The rear cover of a motor closes onto an aluminium end shield and must keep out dust and water jets (IP65), at up to 100 °C.

Seen from the shaft axis, the cover's inside is a circle of 83 mm with a nose to one side, 42 mm wide and reaching 72.5 mm from the axis. Round this opening its joint face has a recess 0.8 mm deep and 4.5 mm wide; outside that, metal meets metal. The shield has a round step, 82.4 mm across and 3 mm high, that stands up into the cover. Six screws lie outside the recess. The seal is laid on the shield before the cover is lowered. Repair shops will open this joint, so it must come off cleanly. 12,000 a year.

A loose gasket can be lifted off and replaced, which a bead of sealant cannot. I cut it from 1 mm nitrile sheet with a steel-rule die, in one piece, so there is no joint to leak.

Its opening follows the cover's inside: 83 mm round, with a nose 42 mm wide reaching 72.5 mm. That leaves 0.3 mm round the shield's step, which therefore centres the gasket while the cover comes down. A round step does not stop it from turning, though, and little more than 1 degree shifts the sides of the nose by 1.5 mm, to where the metal faces would pinch them. So the nose is laid midway between the two screw holes beside it, and tacked to the shield with a few dabs of mineral grease, which does nitrile no harm and wipes off.

The band is 3 mm wide all round. In the 4.5 mm recess it keeps 1.5 mm to spread into when squeezed from 1 to 0.8 mm, so it does not hold the metal faces apart. The screws lie outside, and the band needs no holes.

The model, in CadQuery:

```python
"""Cover gasket."""

import math
import cadquery as cq

GASKET_T = 1
GASKET_W = 3
COVER_D = 89
COVER_WALL = 3
NOSE = 79
NOSE_W = 48
NOSE_WALL = 6.5


def keyhole(d, width, reach, blend=3, corner=2):
    """The cover's plan: a circle with a nose toward -x."""
    nose = cq.Workplane("XY").moveTo(-reach / 2, 0).rect(reach, width).extrude(GASKET_T)
    return (
        cq.Workplane("XY")
        .circle(d / 2)
        .extrude(GASKET_T)
        .union(nose)
        .edges("|Z")
        .filter(lambda e: abs(math.hypot(e.Center().x, e.Center().y) - d / 2) < 1e-4 and abs(e.Center().y) > 1)
        .fillet(blend)
        .edges("|Z")
        .edges("<X")
        .fillet(corner)
    )


def cover_room(grow=0):
    return keyhole(COVER_D - 2 * COVER_WALL + 2 * grow, NOSE_W - 2 * COVER_WALL + 2 * grow, NOSE - NOSE_WALL + grow, corner=2 + grow)


outside = cover_room(GASKET_W)
opening = cover_room()

result = outside.cut(opening)
```
